Please design the moving plate of a power-off brake. Springs push it against a friction disc; a ring magnet pulls it back across 0.15 mm when new, 0.35 mm when worn.

Positions are from the shaft axis, on the magnet's face. The inner pole spans radius 11 to 19 mm, the outer pole 29 to 38 mm. Six springs act at radius 33.5 mm, every 60° from 0°, 283 N together. On the other side the disc rubs between radius 24 and 30 mm.

Three fixed posts, 7 mm across, stand at radius 34 mm at 90°, 210° and 330°; they must keep the plate from turning under 3 N m. At 30°, 150° and 270° on the same radius are screw heads, 7 mm wide and 4 mm high. A splined hub 21.2 mm across turns in the middle. The brake's cover allows 77.5 mm across. 10,000 a year.

The plate is part of the magnet's circuit, so it must be soft steel and flat. I blank DC01 from 4 mm strip and grind both faces to 3.9 mm.

At 76 mm across it reaches the outer pole's rim. Lifting 283 N takes about 0.6 mWb between these poles. Round the edge of the inner pole the plate has 2π × 19 × 3.9 = 466 mm² of steel, so it runs near 1.3 T, short of saturation.

Three rim notches, 7.2 mm wide, slide on the posts with 0.1 mm each side and take the torque. Three more, 8.5 mm wide, clear the screw heads, which stand as high as the plate. The springs bear on the solid rim between the notches. A 23 mm bore leaves 0.9 mm round the hub.

The part in CadQuery (millimetres):

```python
"""Armature."""

import cadquery as cq

BRAKE_D = 76
BRAKE_CIRCLE = 34
HEAD_NOTCH_W = 8.5
BRAKE_SCREW_ANGLES = (30, 150, 270)
SPACER_ANGLES = (90, 210, 330)
ARMATURE_T = 3.9
ARMATURE_BORE = 23
BRAKE_SPACER_D = 7
ARMATURE_NOTCH_W = BRAKE_SPACER_D + 0.2


def rim_notches(width, angles):
    return (
        cq.Workplane("XY")
        .polarArray(BRAKE_CIRCLE + width / 2, angles[0], 360, len(angles))
        .slot2D(2 * width, width)
        .extrude(ARMATURE_T)
    )


armature = (
    cq.Workplane("XY")
    .circle(BRAKE_D / 2)
    .circle(ARMATURE_BORE / 2)
    .extrude(ARMATURE_T)
    .cut(rim_notches(ARMATURE_NOTCH_W, SPACER_ANGLES))  # the spacers take its torque
    .cut(rim_notches(HEAD_NOTCH_W, BRAKE_SCREW_ANGLES))
)

result = armature
```
